A transformer coil needs an insulating end plate at top and bottom, between its windings and the iron core. Sizes are in mm from the centre of the core's middle leg, x along the core's width and y backward.

- The leg is 80 x 140. The coil's former has an eye of 82 x 142 and is 113 high, in a core window 120 high.
- Measured outward from the eye, the former fills 0 to 3, the 230 V primary 3 to 16 and the 43 V secondary 18 to 30. Both windings stop 3 short of the former's ends.
- The core's outer legs stand 40 from the middle leg.
- Two 6 mm² primary leads leave upward at x -30 and -18, y -80.5.
- Impregnating varnish bonds the plate to the coil.
- 40 a year, two to each transformer.

The plate keeps live copper away from the core, in a window with 7 mm of height to spare for both ends. At 3 mm each, the two plates and the former make 119 mm, which leaves 1 mm of play.

G10 is a stiff insulator at that thickness, and varnish bonds to it. At 40 a year it is routed from sheet in one set-up, with no mould.

The rim reaches 36 mm from the eye, 6 mm past the secondary. Current creeping from the secondary's outer face to the yoke would have to cross that 6 mm and then the 3 mm edge. The rim still clears the core's outer legs by 3 mm.

The eye is 82 x 142 mm like the former's, and its 2 mm corner radius clears the square leg.

A 24 x 8 mm slot passes both primary leads. It lies within the primary's own width, so the leads rise straight out and stay clear of the secondary. Both plates have the slot, so that one shape serves top and bottom.

The model, in build123d:

```python
"""Coil cheek."""

from build123d import *

CUT = Mode.SUBTRACT
LIMB = 80
STACK = 140
ANGLE_PITCH = 60
EYE_PLAY = 1
EYE_R = 2
CHEEK_T = 3
FORMER_OUT = 3
PRIMARY_OUT = 16
CHEEK_OUT = 36
BLOCK_X = -ANGLE_PITCH / 2
BLOCK_PITCH = 12
LEAD_OUT = (BLOCK_X + BLOCK_PITCH / 2, -STACK / 2 - EYE_PLAY - (FORMER_OUT + PRIMARY_OUT) / 2)


def pads(width, height, z0, z1, radius=0, spots=((0, 0),), plane=Plane.XY, mode=Mode.ADD):
    """Rectangles with round corners; with a radius of half the shorter side, slots."""
    with BuildSketch(plane.offset(z0)) as sketch:
        with Locations(*spots):
            if 2 * radius == min(width, height):
                SlotOverall(max(width, height), 2 * radius, rotation=90 * (height > width))
            elif radius:
                RectangleRounded(width, height, radius)
            else:
                Rectangle(width, height)
    extrude(sketch.sketch, z1 - z0, plane.z_dir, mode=mode)


def pockets(width, height, z0, z1, radius=0, spots=((0, 0),), plane=Plane.XY):
    pads(width, height, z0, z1, radius, spots, plane, CUT)


def coil_ring(inner, outer, z0, z1):
    """A ring round the middle limb, between two distances from the coil's eye."""
    with BuildPart() as layer:
        for build, mode in ((outer, Mode.ADD), (inner, CUT)):
            pads(LIMB + 2 * (EYE_PLAY + build), STACK + 2 * (EYE_PLAY + build), z0, z1, EYE_R + build, mode=mode)
    return layer.part


with BuildPart() as cheek:
    add(coil_ring(0, CHEEK_OUT, 0, CHEEK_T))
    pockets(2 * BLOCK_PITCH, 8, 0, CHEEK_T, 4, [LEAD_OUT])

result = cheek.part
```
